The underside of a toy quadcopter's nose carries the camera head and most sensors. Datum: floor z = 0, nose −y, centreline x = 0, mm. 200,000 a year.

- Above: frame underside z = 21.5 behind y = −38; deck underside z = 24.1, fixing at (±10.8, −8.9); upper shell z = 28, fixing at (±12.2, −52.7), which also shuts in the camera's trunnions and the servo's boss from above.
- Camera head 18.8 wide, trunnions 4.0 at y = −45.8, z = 35.6, sweep radius 14.5, tilting 92° up and down from level.
- Servo on its side: output boss 4.4 at y = −32.0, z = 31.9; lugs at (−0.4, −17.7) and (−6.4, −33.6), underside z = 27.9; torque 20 mN m.
- Video board 24 × 15 × 0.8, upright at y = −11.6, lower edge z = 8.8.
- Receiver 5 round, looking down at (−7, −16.9), flange z = 11. Emitter 5 round, looking forward at (5.3, −16.3, 11.3).
- Flow camera 8 × 8, looking down at (−5, −28).
- Battery pack behind y = −5.9: its barb, 8.4 wide, hooks 0.8 behind a lip with its top at z = 8.9.
- 1.5 m drops onto hard floors.

Six things need a seat here, so I choose an ABS moulding that takes them all from above before it goes into the aircraft. Its walls are 0.9.

Two upright walls, 1.0 thick, flank the camera. Their 4.1 saddles are open at the top, so the finished head is simply laid in. The left wall also has a saddle for the servo's boss, and two bosses take the servo's lugs.

The belly has a step. The flow camera looks through a small flared hole in the recess ahead of it, away from knocks, and the step's face gives the emitter a clear view forward. The emitter's hole lies across the mould's opening direction and needs the only slide. The hole alone is no proper seat: the emitter reaches 7.6 ahead of its flange, so only its dome stands in the hole, and the flange hangs 5 behind the wall, where nothing would set its depth or aim. So a rib 0.9 thick rises from the floor just ahead of the flange. Its 5.1 saddle, open at the top, carries the emitter and stops its flange, and glue holds the emitter down. The rib runs into the servo's rear boss, since a free end would leave only about 0.6 of mould steel between them.

The video board stands in slots with ledges and end stops. The rear wall is notched above z = 8.9, and what remains below is the lip for the battery's latch.

CAD program (CadQuery, mm):

```python
"""Chin cover."""

import math
import cadquery as cq

WALL = 0.9
DRAFT, RIB_DRAFT = 0.7, 0.6
KEEL_Z = 21.5  # underside of the frame
SEAM_Z = 28  # seam round the outside
PLAN = [(11.5, -56.1), (14.1, -53.5), (16.2, -19), (16.2, 45.6), (8.7, 53.5)]  # outline at the seam
NOTCH_X, NOTCH_Y, CHEEK_X = 9.8, -35.7, 10.9  # the camera's notch, and the back of its side walls
TIP_Y = -51.3  # the cheeks are solid ahead of this
BELLY_Z, BELLY_LEAN, BELLY_R = 7, 5.5, 2
JAW = [(-22, BELLY_Z), (-49.5, 25.7), (-54.5, 26.6), (-57, 29)]  # underside of the nose
JAW_STEP_Y = -38  # ahead of this the chin reaches up to the seam
SPLIT_Y = -6  # between chin and battery
RECESS_X, RECESS_Y, RECESS_Z, RECESS_R = 9.5, -22, 14.5, 1.6
PILOT_D = 1.1
CLEAR_D = 1.6
SINK_D = 2.85
BOSS_D, PILOT_L = 3, 4.2
TIP_SCREW = (12.2, -52.7)
TIP_SEAT_Z = 27
CHIN_SCREW = (10.8, -8.9)
DECK_Z = 24.1
TAB_X = 4.2
CATCH_Z = 8.9
VIDEO_W = 24
VIDEO_Y = -11.6
VIDEO_Z = 8.8
VIDEO_SLOT = 1.1
LAMP_D = 5
NOSE_EMITTER = (5.3, -16.3, 11.3)
RECEIVER = (-7, -16.9, 11)
FLOW_CAMERA = (-5, -28)
PIVOT_Y, PIVOT_Z = -45.8, 35.6
TRUNNION_D = 4
SADDLE_D = TRUNNION_D + 0.1
SADDLE_W = 6
MODULE = 0.5
PINION_TEETH = 19
SECTOR_TEETH = 38
MESH_ANGLE = 15
CENTRES = MODULE * (PINION_TEETH + SECTOR_TEETH) / 2
SERVO_Y = PIVOT_Y + CENTRES * math.cos(math.radians(MESH_ANGLE))
SERVO_Z = PIVOT_Z - CENTRES * math.sin(math.radians(MESH_ANGLE))
SERVO_L, SERVO_T, SERVO_H, SERVO_NOSE, SERVO_X = 16, 8, 14, 3.5, 9.4
SERVO_BOSS_D = 4.4
SERVO_BACK = SERVO_Y - SERVO_NOSE + SERVO_L
SERVO_FLOOR = SERVO_Z - SERVO_T / 2
SERVO_SCREWS = [(-0.4, SERVO_BACK + 1.8), (SERVO_X - SERVO_H - 1.8, SERVO_Y - 1.6)]


def lean(height, degrees=DRAFT):
    return abs(height) * math.tan(math.radians(degrees))


def block(x0, x1, y0, y1, z0, z1):
    return cq.Workplane("XY", origin=(x0, y0, z0)).box(x1 - x0, y1 - y0, z1 - z0, centered=False)


def rib(x0, x1, y0, y1, root, tip, draft=DRAFT):
    """A drafted block that has these sizes at its tip and grows toward its root."""
    ends = [[(x0 - g, y0 - g, z), (x1 + g, y0 - g, z), (x1 + g, y1 + g, z), (x0 - g, y1 + g, z)]
            for g, z in ((lean(tip - root, draft), root), (0, tip))]
    return planar_loft(*ends)


def planar_loft(a, b):
    """The solid between two polygons whose sides are parallel."""
    sides = [[a[k - 1], a[k], b[k], b[k - 1]] for k in range(len(a))]
    faces = [cq.Face.makeFromWires(cq.Wire.makePolygon(points, close=True)) for points in (a, b, *sides)]
    return cq.Workplane(obj=cq.Solid.makeSolid(cq.Shell.makeShell(faces)))


def post(x, y, root, tip, d, draft=DRAFT):
    """A drafted round boss or core pin, d across at its tip."""
    if not draft:
        return cq.Workplane("XY", origin=(x, y, root)).circle(d / 2).extrude(tip - root)
    up = cq.Vector(0, 0, 1 if tip > root else -1)
    return cq.Workplane(obj=cq.Solid.makeCone(d / 2 + lean(tip - root, draft), d / 2, abs(tip - root), cq.Vector(x, y, root), up))


def across(profile, x0, x1):
    """A side view (y, z), drawn out from x0 to x1."""
    return cq.Workplane("YZ", origin=(x0, 0, 0)).polyline(profile).close().extrude(x1 - x0)


def along_x(y, z, d, x0, x1):
    return cq.Workplane("YZ", origin=(x0, y, z)).circle(d / 2).extrude(x1 - x0)


def both(*solids):
    return [*solids, *(s.mirror("YZ") for s in solids)]


def inset(points, by):
    """The corners of a convex anticlockwise outline, moved in."""
    ring = [cq.Vector(x, y, 0) for x, y in points]
    normals = [cq.Vector(a.y - b.y, b.x - a.x, 0).normalized() for a, b in zip(ring, ring[1:] + ring[:1])]
    return [p + (m + n) * (by / (1 + m.dot(n))) for p, m, n in zip(ring, normals[-1:] + normals, normals)]


def hull(wall=0, top=SEAM_Z):
    """The fuselage's plan, drawn down from the seam with leaning sides."""
    outline = PLAN + [(-x, y) for x, y in PLAN[::-1]]

    def level(z):
        return [(p.x, p.y, z) for p in inset(outline, wall + (SEAM_Z - z) * lean(1, BELLY_LEAN))]

    return planar_loft(level(BELLY_Z + wall), level(top))


def belly(wall=0, top=SEAM_Z):
    """The fuselage below the seam, from which chin and battery are cut."""
    (y0, z0), (y1, z1) = JAW[:2]
    jaw = cq.Plane(origin=(0, y0, z0), xDir=(1, 0, 0), normal=(0, z1 - z0, y0 - y1))
    below = cq.Workplane(jaw).workplane(offset=wall).rect(200, 200).extrude(-50)
    return (
        hull(wall, top)
        .cut(below)
        .faces()
        .filter(lambda f: f.normalAt().z < -0.5)
        .edges()
        .filter(lambda e: abs(e.Center().x) > 12 or e.Center().y > 40)
        .fillet(BELLY_R - wall)
    )


def recess(wall=0):
    return (
        rib(-RECESS_X - wall, RECESS_X + wall, -45, RECESS_Y - 0.6 + wall, BELLY_Z - 1, RECESS_Z + wall, 5)
        .edges()
        .filter(lambda e: e.Center().y > RECESS_Y - 2 and e.BoundingBox().zlen > 1)
        .fillet(RECESS_R + wall)
    )


def receiver_hole():
    """With a notch fore and aft."""
    x, y, z = RECEIVER
    notch = rib(x - 0.9, x + 0.9, y - LAMP_D / 2 - 0.35, y + LAMP_D / 2 + 0.35, z, BELLY_Z - 0.1, RIB_DRAFT)
    return post(x, y, z, BELLY_Z - 0.1, LAMP_D + 0.1, RIB_DRAFT).union(notch)


def camera_opening():
    sides = rib(-NOTCH_X - 0.02, NOTCH_X + 0.02, -60, NOTCH_Y + 2, 10, SEAM_Z)
    return sides.intersect(rib(-20, 20, -70, NOTCH_Y - 0.4, 9, SEAM_Z + 1, 3))


def over_chin():
    """All that lies over the chin's stepped rim."""
    return across([(-70, SEAM_Z), (JAW_STEP_Y - 0.5, SEAM_Z), (JAW_STEP_Y + 0.5, KEEL_Z), (20, KEEL_Z), (20, 60), (-70, 60)], -40, 40)


def catch_notch():
    over_lip = rib(-TAB_X - 0.4, TAB_X + 0.4, SPLIT_Y - 1.5, SPLIT_Y + 1, BELLY_Z + 3.1, CATCH_Z, 3)
    return over_lip.union(rib(-8.6, 8.6, SPLIT_Y - 1.5, SPLIT_Y + 1, KEEL_Z + 1, BELLY_Z + 3, 3))


def emitter_hole():
    """Through the step's face; it also cuts the saddle in the rib behind."""
    # The XZ plane's normal is -y
    return cq.Workplane("XZ", origin=NOSE_EMITTER).circle(LAMP_D / 2 + 0.04).extrude(NOSE_EMITTER[1] - RECESS_Y + 2)


def tip_sink():
    x, y = TIP_SCREW
    return post(x, y, 20, TIP_SEAT_Z, SINK_D).union(
        block(x, x + 3, y - SINK_D / 2 + 0.2, y + SINK_D / 2 - 0.2, 20, TIP_SEAT_Z))


def make_chin_cover():
    """The nose's underside. It carries the camera head, its servo, the video module and the sensors."""
    floor, roof, rear = BELLY_Z + WALL, RECESS_Z + WALL, SPLIT_Y - 0.1
    tip = hull().intersect(across([(JAW[1][0] + 3, JAW[1][1] - 0.2), *JAW[1:], (JAW[1][0] + 3, JAW[3][1])], -20, 20))
    room = (
        belly(WALL, SEAM_Z + 1)
        .intersect(rib(-20, 20, TIP_Y + 2, rear - WALL - 0.2, 30, floor - 1, RIB_DRAFT))
        .cut(recess(WALL))
    )
    walls = both(rib(NOTCH_X + 0.05, CHEEK_X - 0.05, -52, NOTCH_Y + 1, 10, SEAM_Z, RIB_DRAFT))
    walls += [rib(NOTCH_X + 0.05, CHEEK_X - 0.05, SERVO_Y - 3, SERVO_Y + 3, 10, SERVO_Z, RIB_DRAFT)]
    slot_front, slot_rear, (sx, sy) = VIDEO_Y - VIDEO_SLOT / 2, VIDEO_Y + VIDEO_SLOT / 2, SERVO_SCREWS[0]
    video_guides = both(*(rib(VIDEO_W / 2 - 1.2, 16, y, y + WALL, BELLY_Z, KEEL_Z - 6, RIB_DRAFT) for y in (slot_front - WALL, slot_rear)),
                        rib(VIDEO_W / 2 - 3, 16, VIDEO_Y - 1, VIDEO_Y + 1, BELLY_Z, VIDEO_Z),
                        rib(VIDEO_W / 2 + 0.15, 16, VIDEO_Y - 1, VIDEO_Y + 1, BELLY_Z, VIDEO_Z + 2.5, RIB_DRAFT))  # slots, ledges and end stops
    bosses = both(post(*CHIN_SCREW, BELLY_Z, DECK_Z, BOSS_D + 0.1, RIB_DRAFT),
                  rib(CHIN_SCREW[0] - 0.7, CHIN_SCREW[0] + 0.7, CHIN_SCREW[1], rear - 0.6, BELLY_Z, KEEL_Z - 0.2, RIB_DRAFT))
    bosses += [post(x, y, BELLY_Z, SERVO_FLOOR, BOSS_D - 0.1, RIB_DRAFT) for x, y in SERVO_SCREWS]
    bosses += [rib(sx - WALL / 2, sx + WALL / 2, RECESS_Y - 0.4, sy, BELLY_Z, roof, RIB_DRAFT)]
    ex, ey, ez = NOSE_EMITTER
    bosses += [rib(sx, ex + 3.5, ey - 0.05 - WALL, ey - 0.05, BELLY_Z, ez - 0.1, RIB_DRAFT)]  # carries the emitter and stops its flange
    fx, fy = FLOW_CAMERA

    chin = (
        belly()
        .union(tip)
        .cut(recess())
        .cut(block(-20, 20, rear + 1, 60, 0, 40))
        .cut(rib(-20, 20, rear, rear + 2, 0, KEEL_Z, RIB_DRAFT))
        .cut(room)
        .cut(over_chin())
    )

    # Walls, ribs and bosses, then the trunnions' saddles and the flow camera's stop
    inside = belly(WALL / 2, 36).cut(recess(WALL / 2))
    for s in (*walls, *video_guides, *bosses, post(*RECEIVER[:2], BELLY_Z, RECEIVER[2], LAMP_D + 2.3)):
        chin = chin.union(inside.intersect(s))
    for s in both(rib(NOTCH_X + 0.08, CHEEK_X - 0.02, PIVOT_Y - SADDLE_W / 2 + 0.05, PIVOT_Y + SADDLE_W / 2 - 0.05, SEAM_Z - 0.5, PIVOT_Z, RIB_DRAFT)):
        chin = chin.union(s)
    chin = chin.union(rib(fx - 2, fx + 2, fy + 4.1, fy + 5.1, roof - 0.3, roof + 1.5))

    # Openings, bearing seats and screw holes
    openings = [camera_opening(), catch_notch(), *both(tip_sink())]
    openings += [along_x(PIVOT_Y, PIVOT_Z, SADDLE_D, -12, 12), along_x(SERVO_Y, SERVO_Z, SERVO_BOSS_D + 0.06, 9, 12)]
    openings += [receiver_hole(), post(fx, fy, RECESS_Z, roof, 2.8, 10), emitter_hole()]
    openings += both(post(*TIP_SCREW, TIP_SEAT_Z, SEAM_Z, CLEAR_D, 0), post(*CHIN_SCREW, DECK_Z, DECK_Z - PILOT_L, PILOT_D, 0))
    openings += [post(x, y, SERVO_FLOOR, SERVO_FLOOR - PILOT_L, PILOT_D, 0) for x, y in SERVO_SCREWS]
    for s in openings:
        chin = chin.cut(s)
    return chin


result = make_chin_cover()
```
